Four of these legs hold up the table of a robot arm, 1,200 a year. Measured from the upper face of its 180 mm square floor plate, each leg reaches the underside of the table top at 718 mm. Rails of 100 mm square tube meet two adjacent sides, centred at 138 and 668 mm. In the worst case a leg carries 10 kN along its length and 3.3 kN sideways, along the table's diagonal tangent, when the arm brakes its swivel. All neighbours are weldable steel, and the finished frame is painted for a damp, dusty hall.

A sawn length of square tube does this job with one cut at each end. I take 100 × 100 × 4 mm in S235, the same width as the rails, so that their outer faces lie flush.

The rails leave 430 mm of leg free between them. The side load then bends it with about 500 N·m about each axis, some 22 MPa at the corners, and 10 kN on 1,495 mm² adds 7 MPa. That is far below yield, and the low stress suits the welds.

Both ends are closed by plates. A 5.5 mm hole, 60 mm above the lower end and below the lower rail, lets hot air out while the last seam is welded. Without it the trapped air would blow through the bead. Left open, the hole would then let in damp, which would collect in the bare tube below it. So I close it with a push-in plastic plug, for a 5.5 mm hole in a 4 mm wall, once the frame is painted and dry.

The part in CadQuery (millimetres):

```python
"""Table leg."""

import cadquery as cq

TABLE_HEIGHT = 750
CLEARANCE = {3: 3.4, 4: 4.5, 5: 5.5, 6: 6.6, 8: 9, 10: 11, 12: 13.5, 16: 18, 20: 22}

TABLE_TOP = 20
TUBE = 100
TUBE_WALL = 4
TUBE_CORNER = 8
FOOT_THICKNESS = 12
LEG_LENGTH = TABLE_HEIGHT - TABLE_TOP - FOOT_THICKNESS

bore = (
    cq.Workplane("XY")
    .rect(TUBE - 2 * TUBE_WALL, TUBE - 2 * TUBE_WALL)
    .extrude(LEG_LENGTH)
    .edges("|Z")
    .fillet(TUBE_CORNER - TUBE_WALL)
)
tube = (
    cq.Workplane("XY")
    .rect(TUBE, TUBE)
    .extrude(LEG_LENGTH)
    .edges("|Z")
    .fillet(TUBE_CORNER)
    .cut(bore)
)

# open for welding, plugged after painting
vent = (
    cq.Workplane("YZ", origin=(TUBE / 2, 0, 60))
    .circle(CLEARANCE[5] / 2)
    .extrude(-TUBE_WALL)
)

result = tube.cut(vent)
```
